Eight of these hold a drone's battery deck above its floor, which makes 40,000 a year. The two bearing faces are 35 mm apart. Camera plates 35.05 mm tall are clamped between the same two sheets, so that length matters.

An M3 screw enters each end on the axis and reaches 5 to 6.5 mm in, tightened to 1 N m with thread locker. The battery presses with up to 90 N in a climb, mostly on the four middle posts. The nearest sheet edge is 3.5 mm from the axis. The posts stand in the open, in wet grass and dust, and mass is counted in tenths of a gram.

About 23 N each is nothing for a metal post, so thread, length and mass decide the shape. I turn it from aluminium 6061-T6, which takes an M3 thread directly, and anodise it black against the wet.

The ends are 6 mm in diameter, which leaves 1.5 mm of wall as far in as the screws reach, and stays inside the sheet's edge. Each thread is 7.5 mm deep, so the longest screw, at 6.5 mm, can't bottom before it clamps. The drill goes 2 mm deeper to give the tap room. Both holes are blind.

Between the ends the post narrows to 4.6 mm, through cones 2 mm long. That saves about 0.6 g a post, or 5 g a frame, and leaves just over 1 mm of wall round the tip of the drilled hole. The ends are alike, so it fits either way up. Chamfers of 0.3 mm lead the screws in.

The model, in CadQuery:

```python
"""Post. A waisted standoff, tapped M3 at both ends."""

import math
import cadquery as cq

POST_L = 35
M3 = 3
LEAD_IN = 0.3
POST_D, POST_WAIST, POST_END, POST_CONE = 6, 4.6, 6.5, 2
POST_THREAD, POST_DRILL, POST_DRILL_DEPTH = 7.5, 2.5, 9.5

r, waist = POST_D / 2, POST_WAIST / 2
point = POST_DRILL_DEPTH + POST_DRILL / 2 / math.tan(math.radians(59))
half = [(0, point), (POST_DRILL / 2, POST_DRILL_DEPTH), (POST_DRILL / 2, POST_THREAD), (M3 / 2, POST_THREAD), (M3 / 2, LEAD_IN), (M3 / 2 + LEAD_IN, 0),
        (r - LEAD_IN, 0), (r, LEAD_IN), (r, POST_END), (waist, POST_END + POST_CONE)]
post = (
    cq.Workplane("XZ")
    .polyline(half + [(x, POST_L - z) for x, z in reversed(half)])
    .close()
    .revolve(360, (0, 0, 0), (0, 1, 0))
)

result = post
```
